This part heads the sliding rod of a suction cup: a cam presses it down, a spring lifts it, and the cup's air leaves through it. Take z up from the rod's shoulder, where a hollow M8 stub 10 mm long begins. The spring, 38 mm outside and 32 mm inside, pushes up at z 10 with at most 218 N. The cam's ball bearing, 7 mm wide with its axis along x, rolls on top at z 20, and its line of contact wanders up to 12 mm from the middle along y, away from the air fitting. Two walls, 21.5 mm from the axis along x, are there to keep the rod from turning. A 4 mm air tube joins by an M5 fitting that points along y. The place is damp; 160 pieces a year.

Walls on two sides, a rolling track on top and a cross port make this a milled piece. It is 6061-T6, hard anodised because a steel ring rolls on it and its sides rub on the walls.

The plate is 42 mm long between walls 43 mm apart, so 0.5 mm a side lets it slide but turn by only about 4°. At 38 mm wide it covers the spring. A 30.5 mm disc under it centres the coil.

The bearing needs only a strip, so a rib 12 mm wide stands on the 3 mm plate up to z 20. It runs the full 38 mm along y, which leaves 7 mm beyond the contact's furthest point. The rib also stiffens the plate and gives depth for the M5 port at z 15.

Below, a 14 mm boss takes the M8 thread, which runs on into the plate to 12 mm of depth. Its core hole goes on to z 16 and meets the port's drilling, so air passes from the rod to the tube without another joint.

CAD program (OpenSCAD, mm):

```openscad
// Tappet. Slides between two bulkheads, which keep it from turning; air leaves by the port on +y.

$fn = 96;
eps = 0.01;

PITCH = [[3, 0.5], [4, 0.7], [5, 0.8], [6, 1], [8, 1.25]];  // metric coarse threads
ROD_THREAD = 8;
GUIDE_FLANGE_D = 30.5;
TAPPET_BOSS_D = 14;
TAPPET_BOSS = 8;
TAPPET_SEAT = 10;
TAPPET_PLATE = 13;
TAPPET_H = 20;
TAPPET_SIZE = [42, 38];
TAPPET_RIB = 12;
TAPPET_PORT = 15;

function core(size) = round(10 * (size - lookup(size, PITCH))) / 10;

// Goes down from the origin, open at the top.
module bore(diameter, depth) {
    translate([0, 0, -depth])
        cylinder(d = diameter, h = depth + eps);
}

module rectangle_rounded(size, r) {
    offset(r = r)
        square([size[0] - 2 * r, size[1] - 2 * r], center = true);
}

TAPPET_R = 11;
TAPPET_THREAD = 12;
TAPPET_ROOM = 16;
PORT_THREAD = 6;

module tappet() {
    difference() {
        union() {
            translate([0, 0, TAPPET_SEAT])
                linear_extrude(TAPPET_PLATE - TAPPET_SEAT)
                    rectangle_rounded(TAPPET_SIZE, TAPPET_R);
            translate([-TAPPET_RIB / 2, -TAPPET_SIZE[1] / 2, TAPPET_PLATE])
                cube([TAPPET_RIB, TAPPET_SIZE[1], TAPPET_H - TAPPET_PLATE]);
            translate([0, 0, TAPPET_BOSS])
                cylinder(d = GUIDE_FLANGE_D, h = TAPPET_SEAT - TAPPET_BOSS);
            cylinder(d = TAPPET_BOSS_D, h = TAPPET_BOSS);
        }
        rotate([180, 0, 0]) {
            bore(ROD_THREAD, TAPPET_THREAD);
            bore(core(ROD_THREAD), TAPPET_ROOM);
        }
        translate([0, TAPPET_SIZE[1] / 2, TAPPET_PORT])
            rotate([-90, 0, 0]) {
                bore(5, PORT_THREAD);
                bore(core(5), TAPPET_SIZE[1] / 2 - 1);
            }
    }
}

tappet();
```
